- Supports the free end of a ball screw inside the hollow rod that travels over it.
- Screw tip: 6 mm across; 6.1 mm of length between its shoulder, 10 mm across, and an E-clip, 11 mm across.
- Rod: stainless, reamed to 16 mm, slides 125 mm at up to 0.6 m/s.
- The screw turns at up to 3,600 rpm and the rod does not.
- The space in the rod ahead of the support grows and shrinks by 25 cm³ each stroke; that air has to pass.
- Light side load only, with a film of grease for life.
- Needed: 1,000 a year.

Two motions meet here, sliding on the outside and turning on the inside, both against steel and with little grease. Acetal runs well under those conditions, and at this number it is turned from rod without a mould.

The outside is 15.92 mm, for 0.08 mm of play in the rod, and the bore is 6.04 mm, for 0.04 mm on the tip. At 6 mm long, the bush has 0.1 mm of end play between shoulder and clip, so it can stay still while the screw turns. The outer edges have 0.5 mm chamfers that lead it into the rod.

With so little play, the bush would act as a pump piston. Two 2 mm holes, 11 mm apart, let the air through; half of each lies outside the clip's edge, so the clip cannot close them.

The part in build123d (millimetres):

```python
"""Tip bush."""

import math
from build123d import *

EDGE = 0.5
BREAK = 0.3
TIP_D = 6
TIP_BUSH_L, TIP_BUSH_VENT_D, TIP_BUSH_VENTS = 6, 2, 11
TIP_BUSH_PLAY, TIP_PLAY = 0.08, 0.04  # in the rod, and on the tip
ROD_BORE = 16


def chamfered(corners):
    """(diameter, z) points of a line of (diameter, z) or (diameter, z, chamfer) corners."""
    points = []
    for k, (d, z, *size) in enumerate(corners):
        if not size:
            points.append((d, z))
            continue
        for next_d, next_z, *_ in (corners[k - 1], corners[(k + 1) % len(corners)]):
            share = size[0] / math.hypot((next_d - d) / 2, next_z - z)
            points.append((d + (next_d - d) * share, z + (next_z - z) * share))
    return points


def half_section(*corners):
    """The sketch that a round piece is revolved from, about z."""
    with BuildSketch(Plane.XZ) as sketch:
        with BuildLine():
            Polyline([(d / 2, z) for d, z in chamfered(corners)], close=True)
        make_face()
    return sketch.sketch


d = ROD_BORE - TIP_BUSH_PLAY
with BuildPart() as bush:
    revolve(half_section((d, 0, EDGE), (d, TIP_BUSH_L, EDGE), (TIP_D + TIP_PLAY, TIP_BUSH_L, BREAK), (TIP_D + TIP_PLAY, 0)), Axis.Z)
    with PolarLocations(TIP_BUSH_VENTS / 2, 2):
        Hole(TIP_BUSH_VENT_D / 2)

result = bush.part
```
